- Tooling base of a welding turntable. It also leads 400 A of weld current from a central stand above to a steel track below.
- Datum: the table's axis. The track is 500 mm across.
- It fits round an insulating sleeve of 110 mm. Six M10 screws in 12.8 mm insulating bushes and two 12 mm ceramic dowels share a 224 mm circle, the dowels in line with two opposite clamps and the screws 60° apart, the nearest 30° from a dowel; peak torque 800 N m.
- Four clamps, 90° apart, stand on 64 mm square feet centred 211 mm out, each on four M6 screws on a 50 mm square. Each jaw is pushed outward with 800 N, 385 mm above the disc.
- A drum takes four M6 screws on a 314 mm circle, midway between clamps.
- Brush gear below reaches 235 mm out; spatter should drop clear of it.
- 40 a year.

Current and flatness shape this disc. It is laser-cut from 12 mm S235 plate and ground by 0.25 mm on each face to 11.5, so that stand and track touch over their whole area. Those joint faces stay bare; the rest is blackened.

The clamps set the thickness. A jaw's 800 N, 385 mm up, tips its clamp about the foot's outer edge. The two inner screws, 57 mm from that edge, take 800 x 385/(2 x 57) = 2.7 kN each. M6 threads through 11.5 mm are nearly two diameters long, which suits soft steel.

The bore is 110.4 mm and the screw holes 13.5, so they clear the insulation. Only the two reamed dowel holes fit closely and drive the disc.

At 584 mm across it stands 42 mm past the track, so spatter leaves its rim 57 mm outside the brush gear. The rim is broken by 0.4 mm for the operator's hands.

The model, in CadQuery:

```python
"""Table disc."""

import math
import cadquery as cq

SLIP = 0.02
EDGE_BREAK = 0.4  # chamfer on cut edges that a hand meets

GRIND = 0.25  # off each face of the disc and the track
DISC_T = 12 - 2 * GRIND
DISC_D = 584
ISOLATOR_PILOT = 110
ISOLATOR_HOLE = 13.5
TABLE_PCD = 224
TABLE_DOWEL = 12
PIVOT_X, HEEL_SHUT_X, TOGGLE_LONG = 250, 26, 65  # of a clamp: its lever's pivot, its heel's pin from there at dead centre, its links
CLAMPS = 4
CLAMP_R = PIVOT_X + HEEL_SHUT_X - TOGGLE_LONG
CYLINDER_BOLTS = [(u * 25, v * 25) for u in (-1, 1) for v in (-1, 1)]
DRUM_PCD = 314
M6 = 6


def clamp_bolts():
    """The bolts of every clamp's cylinder, round the disc."""
    points = []
    for k in range(CLAMPS):
        a = math.radians(360 * k / CLAMPS)
        for u, v in CYLINDER_BOLTS:
            x, y = CLAMP_R + u, v
            points.append((x * math.cos(a) - y * math.sin(a), x * math.sin(a) + y * math.cos(a)))
    return points


def make_table_disc():
    return (
        cq.Workplane("XY")
        .circle(DISC_D / 2)
        .extrude(DISC_T)
        .faces("|Z")
        .edges()
        .chamfer(EDGE_BREAK)
        .faces(">Z")
        .workplane(origin=(0, 0, 0))
        .hole(ISOLATOR_PILOT + 0.4)
        .polarArray(TABLE_PCD / 2, 30, 360, 6)
        .hole(ISOLATOR_HOLE)
        .pushPoints(clamp_bolts())
        .hole(M6)
        .polarArray(DRUM_PCD / 2, 45, 360, 4)
        .hole(M6)
        .polarArray(TABLE_PCD / 2, 0, 360, 2)
        .hole(TABLE_DOWEL + SLIP)
    )


result = make_table_disc()
```
